A servo motor's encoder needs a rigid, watertight cap that also anchors its 6 mm signal cable. The cap closes on a flat joint face, taken as zero: toward the motor it enters a bore 65 mm across and 5 mm deep, sealed by a 1.5 mm O-ring, and four M3 threads lie on a 71 mm circle at 45°. Away from the motor the encoder, 40 mm across, and its plug reach 21.3 mm, with cable cores looped beside them; inside the bore, from 3.2 mm in, the heads of two clamp screws reach 27.8 mm from the axis. Four M4 screws with 9 mm washers at ±34, ±22 mm must stay clear on the same face. The cable leaves sideways through a grommet made for a 9 mm hole in a 2.5 mm wall. Up to 45 mm of length is free; the air is at 40 °C, protection is IP65, and 6,000 are made each year.

The cap is a drafted cup with few machined faces, so I die-cast it in A380 and paint it. Only the joint and spigot are turned, and the holes are drilled.

It stands 30 mm high with a 2.5 mm end wall, so 6.2 mm remains over the encoder for the cores. The cup is 64 mm across at its root, with 1.5° of draft inside and out. One side is flattened so that the grommet's flange seats on a plane; its 9 mm hole lies 20 mm from the joint.

The rim is 4 mm thick and 69 mm across, which clears the M4 washers by 1.5 mm. Small ears reach out to the M3 screws between them.

The 64.96 mm spigot carries the O-ring in a groove that squeezes it by 20 %. It is 4.6 mm long, 0.4 mm short of the bore's floor, so the joint faces close first. Its 59.4 mm inside clears the heads of the clamp screws.

The part in CadQuery (millimetres):

```python
"""Encoder cover."""

from math import cos, hypot, radians, sin, sqrt, tan
import cadquery as cq

COVER_L = 30
DRAFT = 1.5
CORE_DRAFT = 3
STOCK = 0.5
CAST_R, SMALL_R = 1, 0.6
EDGE_BREAK = 0.3
CLEARANCE = {2.5: 2.7, 3: 3.4, 4: 4.5, 5: 5.5}
FLANGE_CORNER_D = 100
SPIGOT_PLAY = 0.04
GROOVE_DEPTH = 1.2
GROOVE_W = 2
GROOVE_AT = 1.6
RECESS_D = 65
COVER_D, COVER_IN_D, COVER_WALL, COVER_R, COVER_FLAT = 64, 59.4, 2.5, 4, 0.8
COVER_RIM_D, COVER_RIM_T, COVER_SPIGOT_L = 69, 4, 4.6
COVER_CIRCLE = 71
COVER_EAR_W = 6.6
GROMMET_Z = 10
GROMMET_HOLE = 9
GROMMET_X = COVER_D / 2 - COVER_FLAT - (COVER_L - COVER_RIM_T - GROMMET_Z) * tan(radians(DRAFT))


def polar(radius, angle):
    return radius * cos(radians(angle)), radius * sin(radians(angle))


def turned(x, y, angle):
    """The point (x, y), turned about the origin."""
    c, s = polar(1, angle)
    return x * c - y * s, x * s + y * c


def lean(depth, angle=DRAFT):
    return abs(depth) * tan(radians(angle))


def half_section(points):
    """Section to revolve about Z, from (radius, z)."""
    return cq.Workplane("XZ").polyline(points).close()


def drafted(outline, start, end):
    """Prism of an outline at the height start, which narrows toward the height end."""
    return (
        cq.Workplane("XY")
        .add(outline.moved(cq.Location((0, 0, start))))
        .toPending()
        .extrude(end - start, taper=DRAFT)
    )


def lugged_outline(diameter, circle, width, blend):
    """A disc with four round-ended radial lugs, centred on a circle."""
    r, side, end = diameter / 2, width / 2, circle / 2
    # each blend touches the lug's side at blend_x and the disc at the root
    blend_x = sqrt((r + blend) ** 2 - (side + blend) ** 2)
    root_x, root_y = blend_x * r / (r + blend), (side + blend) * r / (r + blend)
    outline = cq.Workplane("XY").moveTo(*turned(blend_x, -side, 45))
    for angle in (45, 135, 225, 315):
        outline = (
            outline
            .lineTo(*turned(end, -side, angle))
            .tangentArcPoint(turned(end, side, angle), relative=False)
            .lineTo(*turned(blend_x, side, angle))
            .tangentArcPoint(turned(root_x, root_y, angle), relative=False)
            .threePointArc(polar(r, angle + 45), turned(root_x, -root_y, angle + 90))
            .tangentArcPoint(turned(blend_x, -side, angle + 90), relative=False)
        )
    return outline.close().val()


def spigot(diameter, face, length):
    """Turned spigot with its O-ring groove, from the joint face to the tip; a negative length points down."""
    way = 1 if length > 0 else -1
    r, bottom = (diameter - SPIGOT_PLAY) / 2, diameter / 2 - GROOVE_DEPTH
    near, far, tip = face + way * GROOVE_AT, face + way * (GROOVE_AT + GROOVE_W), face + length
    return [(r, face), (r, near), (bottom, near), (bottom, far), (r, far), (r, tip - way * EDGE_BREAK), (r - EDGE_BREAK, tip)]


COVER_POINTS = [polar(COVER_CIRCLE / 2, 45 + 90 * k) for k in range(4)]


def flatted_circle(diameter):
    """The cover's outline, with a flat for the grommet."""
    r, corner = diameter / 2, 2 * COVER_R
    flat = COVER_FLAT - r
    # centre of the upper corner, and where the corner meets the circle
    x = flat + corner
    y = sqrt((r - corner) ** 2 - x ** 2)
    touch_x, touch_y = x * r / (r - corner), y * r / (r - corner)
    return (
        cq.Workplane("XY")
        .moveTo(flat, y)
        .lineTo(flat, -y)
        .tangentArcPoint((touch_x, -touch_y), relative=False)
        .threePointArc((r, 0), (touch_x, touch_y))
        .tangentArcPoint((flat, y), relative=False)
        .close()
        .val()
    )


def encoder_cover_casting():
    tip = -COVER_SPIGOT_L - STOCK
    rim = drafted(lugged_outline(COVER_RIM_D, COVER_CIRCLE, COVER_EAR_W, CAST_R), -STOCK, COVER_RIM_T)
    boss = half_section([(0, -STOCK), (RECESS_D / 2 + STOCK + lean(COVER_SPIGOT_L, CORE_DRAFT), -STOCK),
                         (RECESS_D / 2 + STOCK, tip), (0, tip)]).revolve()
    core = (
        drafted(flatted_circle(COVER_IN_D), tip, COVER_L - COVER_WALL)
        .faces(">Z").edges().fillet(COVER_R - COVER_WALL)
    )
    return (
        drafted(flatted_circle(COVER_D), COVER_RIM_T, COVER_L)
        .faces(">Z").edges().fillet(COVER_R)
        .union(rim)
        .edges()
        .filter(lambda e: abs(e.Center().z - COVER_RIM_T) < 1e-4
                and hypot(e.positionAt(0.5).x, e.positionAt(0.5).y) < COVER_D / 2 + 0.1)
        .fillet(SMALL_R)
        .union(boss)
        .cut(core)
    )


far = FLANGE_CORNER_D
turning = half_section([(far, 0), *spigot(RECESS_D, 0, -COVER_SPIGOT_L), (0, -COVER_SPIGOT_L), (0, -far), (far, -far)]).revolve()
grommet = cq.Workplane(cq.Plane((-GROMMET_X, 0, COVER_L - GROMMET_Z), (0, 1, 0), (-1, 0, 0)))

cover = (
    encoder_cover_casting()
    .cut(turning)
    .copyWorkplane(cq.Workplane("XY", origin=(0, 0, COVER_RIM_T)))
    .pushPoints(COVER_POINTS)
    .hole(CLEARANCE[3])
    .copyWorkplane(grommet)
    .cskHole(GROMMET_HOLE, GROMMET_HOLE + 2 * EDGE_BREAK, 90, depth=2 * COVER_WALL)
    # the drafted flat stands proud of the countersink's plane on its lower side
    .cut(grommet.circle(GROMMET_HOLE / 2 + EDGE_BREAK).extrude(2 * COVER_WALL))
)

result = cover
```
